Background: a lift carriage runs on the front of an upright aluminium spine, 120 wide and 60 deep. This part closes the spine's top end. Distances are forward or back from the spine's front face, sideways from its middle.
- The spine's end has four M6 threads, 53 to each side, 27 and 53 back.
- Two rubber buffers with M4 studs, 8 long, hang 42 to each side, 34 forward. They stop the carriage, which can push up with 1,080 N in all.
- A thin upright strip, 36 wide, hides the mechanism. Its rear face is 103 forward, and its two M3 screws come from the front, 10 to each side, 5 above the spine's end.
- A cover leaves 14 of height above the spine.
- The lift screw ends 5 below the spine's top.
- One per robot, 100 robots a year.

All the fixings lie in one plane or in its front edge, so a flat plate is enough. It is laser cut from 10 mm 6061, and the small holes are drilled and tapped in a jig. Ten millimetres leaves room for M3 threads in the edge, and countersunk M6 screws keep the top flat under the cover.

The buffers set the strength. They push 61 mm ahead of the front screws: 1,080 x 0.061 = 66 N m. Beside the window and with the countersinks taken out, about 38 mm of width remains there, so the stress is 66,000 / (38 x 10 x 10 / 6) = 104 MPa, under half of the alloy's yield.

The plate is 126 wide over the spine and narrows to a 44 mm tongue that reaches the strip. A window of 68 x 72 takes out metal between the two load paths.

The model, in CadQuery:

```python
"""Column head. -y is forward and z is up from the floor; the spine's front face is y = -35, its top end z = 867.5."""

import cadquery as cq

WALL = 2.5
DECK_Z = 250
FOOT_T = 10
SPINE_L = 610
SPINE_X = 60
SPINE_FRONT = -35
SPINE_BACK = 25
GUIDE_H = 28
SLIDER_T = 12
STRIP_Y = -138
SPACER_Y = -8
LEG_TOP = DECK_Z - WALL
SPINE_Z = LEG_TOP + FOOT_T
SPINE_TOP = SPINE_Z + SPINE_L
SLIDER_BACK = SPINE_FRONT - GUIDE_H
SIDES = (1, -1)

SPINE_PORTS = [(53 * s, y) for s in SIDES for y in (SPACER_Y, 18)]
BUFFER_PLACES = [(42 * s, SLIDER_BACK - SLIDER_T / 2) for s in SIDES]
STRIP_SCREWS = [(10 * s, FOOT_T / 2) for s in SIDES]

half = [(22, STRIP_Y), (22, -84), (SPINE_X + 3, -78), (SPINE_X + 3, SPINE_BACK + 3)]
plate = (
    cq.Workplane("XY", origin=(0, 0, SPINE_TOP))
    .polyline([*half, *[(-x, y) for x, y in reversed(half)]])
    .close()
    .extrude(FOOT_T)
)
# The inner corners behind the strip are rounder than the rest.
plate = plate.edges("|Z").filter(lambda e: abs(e.Center().y + 84) > 0.01).fillet(4)
plate = plate.edges("|Z").filter(lambda e: abs(e.Center().y + 84) < 0.01).fillet(10)

window = (
    cq.Workplane("XY", origin=(0, -22, SPINE_TOP))
    .box(68, 72, FOOT_T, centered=(True, True, False))
    .edges("|Z")
    .fillet(10)
)

top = cq.Workplane("XY", origin=(0, 0, SPINE_TOP + FOOT_T))
front = cq.Workplane("XZ", origin=(0, STRIP_Y, SPINE_TOP))

result = (
    plate.cut(window)
    # Clearance holes, countersunk for the M6 heads
    .copyWorkplane(top)
    .pushPoints(SPINE_PORTS)
    .cskHole(6.6, 2 * (1.12 * 6 + 0.05), 90)
    # Tapped holes for the M3 strip screws
    .copyWorkplane(front)
    .pushPoints(STRIP_SCREWS)
    .hole(3, 8.5)
    # Tapped holes for the M4 buffers
    .copyWorkplane(top)
    .pushPoints(BUFFER_PLACES)
    .hole(4)
)
```
